Design the carriage that joins a lead nut, a linear guide and two lifting arms in a tower for laboratory plates, 150 a year. In mm from the upright screw's axis, the guide's ball block has its face 15 in front, with M3 threads 4 deep on a 25 × 25 pattern; the nut's body, 18 across, enters from below, with M3 flange screws at ±12.5 sideways; the arms' inner faces lie at ±26, each with M4 clearance holes 7 in front, 42 apart in height, and 4 mm dowel holes 4 behind, 28 apart, centred on the block's height; and a partition stands 14.5 behind. Buffers 15 high with M4 studs, 21 to the right and 7.5 behind, meet stops 844 apart and must leave 750 of travel; in a jam the nut pushes up with 300 N against a load 95 behind, at 10 to 40 °C.

Everything that lifts meets here, so the carriage is one solid block, 52 × 28 × 60 mm, milled from 6061-T6 and anodised. Its height leaves 844 − 60 − 2 × 15 = 754 mm of travel, and its back clears the partition by 1.5 mm.

- **Nut:** an 18.5 mm bore runs right through and leaves the nut's body 0.25 mm all round. The flange sits under the block, so the load presses on it and does not hang on its two M3 screws.
- **Guide:** four M3 screws enter from the back through counterbores 6.5 mm deep. That leaves 21.5 mm to clamp, so a 25 mm screw reaches 3.5 mm into the 4 mm threads.
- **Arms:** each side has two M4 threads and two reamed seats of 3.98 mm, tight on the dowels. In a jam an arm's moment puts 150 N × 91 mm / 28 mm = 490 N on each dowel. A dowel sits 6.5 mm deep, so that is 490 / (4 × 6.5) = 19 MPa.
- **Buffers:** one M4 thread in the top and one in the underside.

The model, in FreeCAD:

```python
"""Carriage."""

import FreeCAD as App
import Part
from FreeCAD import Vector

CARRIAGE_W, CARRIAGE_H, CARRIAGE_FRONT, CARRIAGE_BACK = 52, 60, 15, 13
CARRIAGE_D = CARRIAGE_FRONT + CARRIAGE_BACK
BUFFER_AT = (21, 7.5)
NUT_D = 18
NUT_SCREW_X = 12.5
SLIDER_PITCH = 25
ARM_SCREW_Y, ARM_SCREW_Z, ARM_DOWEL_Y, ARM_DOWEL_Z = -7, 21, 4, 14
UP = (0, 0, 1)
FRONT = (0, -1, 0)
SIDES = (-1, 1)
PITCH = {2: 0.4, 3: 0.5, 4: 0.7, 5: 0.8}


def holes(at, along, d, depth, kind="plain", counterbore=()):
    """Like holes: their mouths, their way, diameter (of the thread, if tapped) and depth."""
    # kind: plain, reamed, tapped (through) or blind (tapped)
    way = Vector(*along)
    cutters = []
    for p in at:
        mouth = Vector(*p)
        cutters.append(Part.makeCylinder(d / 2, depth, mouth, way))
        if counterbore:
            cutters.append(Part.makeCylinder(counterbore[0] / 2, counterbore[1], mouth, way))
        if kind == "blind":
            cutters.append(Part.makeCylinder((d - PITCH[d]) / 2, depth + 3 * PITCH[d], mouth, way))
    return cutters


def drill(shape, *rows):
    for row in rows:
        for cutter in row:
            shape = shape.cut(cutter)
    return shape


SLIDER_HOLES = holes([(a * SLIDER_PITCH / 2, CARRIAGE_BACK, b * SLIDER_PITCH / 2) for a in SIDES for b in SIDES], FRONT, 3.4, CARRIAGE_D, counterbore=(6.5, 6.5))
NUT_BORE = holes([(0, 0, -CARRIAGE_H / 2)], UP, NUT_D + 0.5, CARRIAGE_H)
NUT_THREADS = holes([(s * NUT_SCREW_X, 0, -CARRIAGE_H / 2) for s in SIDES], UP, 3, 6, "blind")
BUFFER_THREADS = [holes([(*BUFFER_AT, s * CARRIAGE_H / 2)], (0, 0, -s), 4, 7.5, "blind") for s in SIDES]
ARM_THREADS = [holes([(s * CARRIAGE_W / 2, ARM_SCREW_Y, b * ARM_SCREW_Z) for b in SIDES], (-s, 0, 0), 4, 10.5, "blind") for s in SIDES]


def dowel_holes(side, out, d, depth):
    """For the two dowels that set an arm square: tight in the carriage, a slip fit in the arm."""
    return holes([(side * (CARRIAGE_W / 2 + out), ARM_DOWEL_Y, b * ARM_DOWEL_Z) for b in SIDES], (-side, 0, 0), d, depth, "reamed")


DOWEL_SEATS = [dowel_holes(s, 0, 3.98, 7) for s in SIDES]

carriage = Part.makeBox(CARRIAGE_W, CARRIAGE_D, CARRIAGE_H, Vector(-CARRIAGE_W / 2, -CARRIAGE_FRONT, -CARRIAGE_H / 2))
carriage = drill(carriage, SLIDER_HOLES, NUT_BORE, NUT_THREADS, *BUFFER_THREADS, *ARM_THREADS, *DOWEL_SEATS)

result = carriage
Part.show(result)
```
